This piece carries a 12 kg servomotor on its machine and holds the shaft's front bearing. Datum: the mounting face, with distances positive toward the motor.

- Machine: 130 mm square face; pilot 110 h7, 6 mm high; four 9 mm holes on a 145 mm circle, on the diagonals. M8 cap screws bear on the rear side
- Bearing 30 x 62 x 16, from 3.5 to 19.5 mm. A retainer behind it presses on the outer ring only
- Shaft: 30 mm, with a circlip in front of the bearing, from 2 to 3.5 mm, that turns with it and sweeps 39 mm
- Retainer: three M5 screws on an 88 mm circle at 30°, 150° and 270°, in bosses 10 mm across that reach 6 mm forward from 19.5 mm
- Front cover: 100.55 mm register, back face at 1.5 mm, with a 4 mm O-ring round its 100.2 mm rim
- Motor housing: joint at 12 mm, 120 H7 register 6 mm deep, four M6 threads on a 132 mm circle at 30° and every 90°
- Loads: 1005 N radial at the bearing, 463 N thrust, 23.3 N m
- Immersion-tight joints; 12,000 a year

So many bosses and pockets at this volume point to die-casting, in A380, with only the fits and joint faces turned. The bearing bore and the 120 mm spigot both face the rear, so one chucking turns them true to each other.

The bearing's boss is 72 mm outside, a 5 mm wall round the 62 mm bore. Six ribs, about 3 mm thick, tie it to the spigot across a 3.5 mm web. The bore ends at 19.3 mm, so the bearing stands 0.2 mm proud and the retainer clamps it rather than the boss.

The plate is 12 mm thick. A moat 6 mm deep in its rear face evens the walls, and leaves 16 mm bosses under the M8 heads. The M6 heads sink 6.5 mm into the front, below the machine's face. The spigot's groove is 1.6 mm deep for a 2 mm O-ring, which gives 20 % squeeze. The front groove leaves the cover's 4 mm ring a 3.5 mm space.

The part in build123d (millimetres):

```python
"""Front flange."""

import math
from functools import cache
from build123d import *

LOW = (Align.CENTER, Align.CENTER, Align.MIN)
HIGH = (Align.CENTER, Align.CENTER, Align.MAX)
STOCK = 0.5  # on cast faces that are machined
DRAFT, CORE_DRAFT = 1, 2
LEAD_IN = 0.5
REGISTER_PLAY = 0.01  # of the 120 mm spigot in the housing's register
CLEARANCE = {2: 2.2, 2.5: 2.7, 3: 3.4, 4: 4.5, 5: 5.5, 6: 6.6}
GROOVE_W = 2.65
GROOVE_DEPTH = 1.6
GROOVE_FROM = 1.2
FRAME, FLANGE_T, CORNER_R, EAR_DRAFT = 130, 12, 20, 8
LOBE_W = 78
PILOT_D, PILOT_H = 110, 6
MOUNT_PCD, MOUNT_D, MOUNT_ANGLE = 145, 9, 45
TIE_PCD, TIE_ANGLE, TIE_M = 132, 30, 6
TIE_SINK_D = 12
TIE_SINK = 6.5
FACE_GROOVE_D = 107.2
FACE_GROOVE_AT = -1.5
WEB_AT, WEB_BACK_AT, WEB_BORE = 1.5, 5, 43
FRONT_SPIGOT_D, FRONT_SPIGOT_L, FRONT_ROOM_D = 120, 6, 112
MOAT_DEPTH, MOAT_SPAN, SKIRT_T, MOUNT_BOSS_D, TIE_BOSS_W = 6.5, 93, 2.2, 16, 12.8
FRONT_BOSS_D, FLANGE_RIB_T, FLANGE_RIB_H, SCREW_BOSS_D, BOSS_NECK_W = 72, 3, 10, 15, 9
COVER_D = 100.6
COVER_PCD = 88
COVER_ANGLE = 30
COVER_M = 5
FRONT_BEARING, FRONT_BEARING_AT = (30, 62, 16), 3.5
RETAINER_AT = FRONT_BEARING_AT + FRONT_BEARING[2]
RETAINER_BORE = 55
RETAINER_GAP = 0.2
RETAINER_BOSS_D, RETAINER_BOSS_L, RETAINER_BOSS_PLAY, RETAINER_ROOT_R = 10, 6, 0.6, 0.8
EDGE_R = 1


def polar(r, angle):
    return r * math.cos(math.radians(angle)), r * math.sin(math.radians(angle))


def circle_of(pcd, count, start):
    return [polar(pcd / 2, start + 360 * k / count) for k in range(count)]


TIE_HOLES = circle_of(TIE_PCD, 4, TIE_ANGLE)
MOUNT_HOLES, COVER_HOLES = circle_of(MOUNT_PCD, 4, MOUNT_ANGLE), circle_of(COVER_PCD, 3, COVER_ANGLE)


def outline(points, plane=Plane.XY):
    """A sketch through corners (a, b); a third number rounds that corner."""
    with BuildSketch(plane) as sketch:
        Polygon(*[p[:2] for p in points], align=None)
        for a, b, radius in (p for p in points if len(p) == 3):
            fillet(sketch.vertices().sort_by_distance((a, b, 0))[0], radius)
    return sketch.sketch


def section(points):
    """A half section through (radius, z), to be revolved."""
    return outline(points, Plane.XZ)


def spigot(d, root, way, length, play):
    """A spigot's skin from its end to its root, with lead-in and O-ring groove; way is +1 if it points to +Z."""
    r, near = (d - play) / 2, root + way * GROOVE_FROM
    far, bottom, end = near + way * GROOVE_W, d / 2 - GROOVE_DEPTH, root + way * length
    return [(r - 0.4, end), (r, end - way * 0.4), (r, far), (bottom, far), (bottom, near), (r, near), (r, root)]


def drafted_down(sketch, z, depth):
    """The rooms of cored pockets whose mouths lie at z."""
    rooms, mouth = [], Plane.XY.offset(z)
    for face in sketch.faces():
        with BuildPart() as room:
            extrude(mouth * face, amount=depth, dir=(0, 0, -1))
            draft(room.faces().filter_by(Plane.XY, reverse=True), mouth, -CORE_DRAFT)
            fillet(room.edges().group_by(Axis.Z)[0], 0.5)
        rooms.append(room.part)
    return rooms


FLANGE_FRONT = [(PILOT_D / 2, 0), (PILOT_D / 2, 0.3 - PILOT_H), (PILOT_D / 2 - 0.3, -PILOT_H)]
FLANGE_RECESS = [(FACE_GROOVE_D / 2 + 0.3, -PILOT_H), (FACE_GROOVE_D / 2, 0.8 - PILOT_H), (FACE_GROOVE_D / 2, FACE_GROOVE_AT),
                 (COVER_D / 2 + 0.3, FACE_GROOVE_AT), (COVER_D / 2, FACE_GROOVE_AT + 0.3), (COVER_D / 2, WEB_AT)]
FLANGE_SPIGOT = spigot(FRONT_SPIGOT_D, FLANGE_T, 1, FRONT_SPIGOT_L, REGISTER_PLAY)
BOSS_END_AT = RETAINER_AT - RETAINER_GAP
FLANGE_BORE = [(FRONT_BEARING[1] / 2 + LEAD_IN, BOSS_END_AT), (FRONT_BEARING[1] / 2, BOSS_END_AT - LEAD_IN), (FRONT_BEARING[1] / 2, FRONT_BEARING_AT),
               (RETAINER_BORE / 2, FRONT_BEARING_AT), (RETAINER_BORE / 2, FRONT_BEARING_AT - 0.5), (WEB_BORE / 2, FRONT_BEARING_AT - 0.5), (WEB_BORE / 2, WEB_AT)]


def flange_coring():
    """A moat in the joint face, round the spigot and into the ears, which evens the walls."""
    spigot_r = FRONT_SPIGOT_D / 2 + STOCK + 0.1
    with BuildSketch() as moat:
        for turn in (0, 90):
            Rectangle(FRAME - 2 * SKIRT_T, LOBE_W - 2 * SKIRT_T, rotation=turn)
            Rectangle(FRAME - 4 * SKIRT_T, MOAT_SPAN, rotation=turn)
        Circle(spigot_r, mode=Mode.SUBTRACT)
        with PolarLocations(MOUNT_PCD / 2, len(MOUNT_HOLES), MOUNT_ANGLE):
            Circle(MOUNT_BOSS_D / 2, mode=Mode.SUBTRACT)
            Rectangle(2 * MOUNT_BOSS_D, 2 * SKIRT_T, mode=Mode.SUBTRACT)
        with Locations(TIE_HOLES):
            Rectangle(TIE_BOSS_W, TIE_BOSS_W, mode=Mode.SUBTRACT)
        fillet(moat.vertices(), 0.9)
    return moat.sketch


@cache
def cast_front_flange():
    coring = drafted_down(flange_coring(), FLANGE_T + STOCK, MOAT_DEPTH)
    depth, boss_top, rim_top = FLANGE_T + 2 * STOCK, BOSS_END_AT + STOCK, FLANGE_T + FRONT_SPIGOT_L + STOCK
    rim, bore = FRONT_SPIGOT_D / 2 + STOCK, FRONT_BEARING[1] / 2
    with BuildPart() as casting:
        with BuildSketch(Plane.XY.offset(-STOCK)):
            RectangleRounded(FRAME, FRAME, CORNER_R)
        extrude(amount=depth, taper=EAR_DRAFT)
        with BuildSketch(Plane.XY.offset(-STOCK)):
            RectangleRounded(FRAME, LOBE_W, EDGE_R)
            RectangleRounded(LOBE_W, FRAME, EDGE_R)
        extrude(amount=depth, taper=DRAFT)
        Cylinder(rim - 2, 4 * depth, mode=Mode.SUBTRACT)
        revolve(section([
            (WEB_BORE / 2 - 0.6, WEB_AT - STOCK), (COVER_D / 2 - 0.7, WEB_AT - STOCK, 0.8), (COVER_D / 2 - 0.4, FACE_GROOVE_AT - STOCK),
            (FACE_GROOVE_D / 2 - 0.8, FACE_GROOVE_AT - STOCK, 0.8), (FACE_GROOVE_D / 2 - 0.4, -PILOT_H - STOCK), (PILOT_D / 2 + 0.4, -PILOT_H - STOCK),
            (PILOT_D / 2 + 0.7, -STOCK, 0.8), (rim + 1, -STOCK), (rim + 1, FLANGE_T + STOCK), (rim + 0.1, FLANGE_T + STOCK), (rim - 0.1, rim_top),
            (FRONT_ROOM_D / 2, rim_top), (FRONT_ROOM_D / 2 - 0.6, WEB_BACK_AT, 1.5), (FRONT_BOSS_D / 2 + 0.6, WEB_BACK_AT, 1.5), (FRONT_BOSS_D / 2, boss_top),
            (bore - 0.25, boss_top), (bore - 0.8, FRONT_BEARING_AT + STOCK, 0.8), (RETAINER_BORE / 2 - 0.4, FRONT_BEARING_AT + STOCK),
            (RETAINER_BORE / 2 - 0.6, FRONT_BEARING_AT), (WEB_BORE / 2 - 0.4, FRONT_BEARING_AT)]), Axis.Z)
        with BuildSketch(Plane.XY.offset(WEB_BACK_AT - 1)):  # ribs
            with PolarLocations((FRONT_BOSS_D + FRONT_ROOM_D) / 4, 6, COVER_ANGLE):
                Rectangle((FRONT_ROOM_D - FRONT_BOSS_D) / 2 + 3, FLANGE_RIB_T + 0.6)
        extrude(amount=FLANGE_RIB_H + 1, taper=CORE_DRAFT)
        with Locations([(*p, WEB_BACK_AT - 1) for p in COVER_HOLES]):
            Cone(SCREW_BOSS_D / 2 + 0.6, SCREW_BOSS_D / 2, boss_top - WEB_BACK_AT + 1, align=LOW)
        with BuildSketch(Plane.XY.offset(WEB_BACK_AT - 1)):  # necks tie the screws' bosses to the bearing's
            with PolarLocations(FRONT_BOSS_D / 2, len(COVER_HOLES), COVER_ANGLE):
                Rectangle(2 * FLANGE_RIB_T, BOSS_NECK_W)
        extrude(amount=boss_top - WEB_BACK_AT + 1, taper=CORE_DRAFT)
        with Locations([(*p, WEB_AT - STOCK) for p in COVER_HOLES]):
            Cone(1.9, 2.5, boss_top - WEB_AT + STOCK, align=LOW, mode=Mode.SUBTRACT)
        with Locations([(*p, boss_top) for p in COVER_HOLES]):  # for the retainer's bosses
            pocket_r = (RETAINER_BOSS_D + RETAINER_BOSS_PLAY) / 2
            Cone(pocket_r, pocket_r + 0.15, RETAINER_BOSS_L + 2 * STOCK, align=HIGH, mode=Mode.SUBTRACT)
            Cone(pocket_r, pocket_r + RETAINER_ROOT_R + STOCK, RETAINER_ROOT_R + STOCK, align=HIGH, mode=Mode.SUBTRACT)
        with Locations([(*p, -STOCK) for p in MOUNT_HOLES]):
            Cone(MOUNT_D / 2 - 0.8, MOUNT_D / 2 - 0.25, depth, align=LOW, mode=Mode.SUBTRACT)
        with Locations([(*p, -STOCK) for p in TIE_HOLES]):
            Cone(TIE_SINK_D / 2 - 0.3, TIE_SINK_D / 2 - 0.7, TIE_SINK, align=LOW, mode=Mode.SUBTRACT)
        add(coring, mode=Mode.SUBTRACT)
    return casting.part


with BuildPart() as flange:
    add(cast_front_flange())
    revolve(section([(FRAME, 0), *FLANGE_FRONT, *FLANGE_RECESS, (0, WEB_AT), (0, -10), (FRAME, -10)]), Axis.Z, mode=Mode.SUBTRACT)
    revolve(section([(0, WEB_AT), *FLANGE_BORE[::-1], (FRONT_ROOM_D / 2 - 2, BOSS_END_AT), (FRONT_ROOM_D / 2 - 2, FLANGE_SPIGOT[0][1]),
                     *FLANGE_SPIGOT, (FRAME, FLANGE_T), (FRAME, 30), (0, 30)]), Axis.Z, mode=Mode.SUBTRACT)
    with Locations(Plane.XY.reverse()):
        with Locations([(x, -y) for x, y in MOUNT_HOLES]):
            CounterSinkHole(MOUNT_D / 2, MOUNT_D / 2 + 0.3, FLANGE_T + 1, 90)
    with Locations(TIE_HOLES):
        Cylinder(TIE_SINK_D / 2, TIE_SINK, align=LOW, mode=Mode.SUBTRACT)
        Cylinder(CLEARANCE[TIE_M] / 2, FLANGE_T, align=LOW, mode=Mode.SUBTRACT)
    with Locations(COVER_HOLES):
        Cylinder(CLEARANCE[COVER_M] / 2, RETAINER_AT, align=LOW, mode=Mode.SUBTRACT)

result = flange.part
```
